A small pivot joins each tilt rod to the mast of a 1:20 forklift. Design the pivot, 40,000 a year, for a shop without lathes.
- The mast's zinc ear has an outer cheek 2.0 mm thick, then a slot 1.6 mm wide, then solid metal. A 1.6 mm hole is drilled from the outer face, 5.9 mm deep and blind.
- In the slot, the rod's flat steel eye, 0.8 mm thick with a 1.7 mm hole, turns through about 4 degrees against the ear.
- Load across the pivot: 50 N, or 100 N if one rod of the pair takes it all.
- It goes in last, from outside, and must not work loose in years of handling.
- The visible end should look like a pin on a real truck, in the mast's yellow-orange.

The hole is blind, so nothing can be riveted over at the far end; the pivot has to grip on its way in. I use a headed pin of soft steel wire, 1.6 mm in diameter and 5.5 mm long. It bridges the slot and ends 0.4 mm short of the hole's bottom, so the head always seats first and stops the press.

Under the head a knurl rolled to 1.68 mm grips the outer cheek over 1.9 mm. The rest is plain, so the eye turns on a smooth shank, and a small chamfer starts it in the hole.

The pin is cut by two planes, one each side of the eye: 100 / (2 x 2.0 mm²) = 25 MPa, which soft steel carries easily.

The head, 2.4 x 0.9 mm, takes only 1.7 mm of wire, so one blow forms it and no turning is needed. It alone is painted.

The model, in FreeCAD:

```python
"""Ear pin. Its head seats on the ear, which stops the press."""

import math

import FreeCAD as App
import Part
from FreeCAD import Vector

PIN_HEAD = (2.4, 0.9)
PIN_D = 1.6
PIN_LENGTH = 5.5
PIN_NECK = (1.68, 1.9)
HEAD_ROUND = 0.7

r, (head, high), (neck, grip) = PIN_D / 2, PIN_HEAD, PIN_NECK

side = Part.makePolygon([
    Vector(0, 0, -PIN_LENGTH),
    Vector(r - 0.2, 0, -PIN_LENGTH),
    Vector(r, 0, 0.3 - PIN_LENGTH),
    Vector(r, 0, -grip - 0.1),
    Vector(neck / 2, 0, -grip),
    Vector(neck / 2, 0, 0),
    Vector(head / 2, 0, 0),
    Vector(head / 2, 0, high - HEAD_ROUND),
])
bend = HEAD_ROUND * (1 - math.sqrt(0.5))
crown = Part.Arc(
    Vector(head / 2, 0, high - HEAD_ROUND),
    Vector(head / 2 - bend, 0, high - bend),
    Vector(head / 2 - HEAD_ROUND, 0, high),
).toShape()
top = Part.makePolygon([
    Vector(head / 2 - HEAD_ROUND, 0, high),
    Vector(0, 0, high),
    Vector(0, 0, -PIN_LENGTH),
])

profile = Part.Face(Part.Wire(side.Edges + [crown] + top.Edges))
result = profile.revolve(Vector(0, 0, 0), Vector(0, 0, 1), 360)
Part.show(result)
```
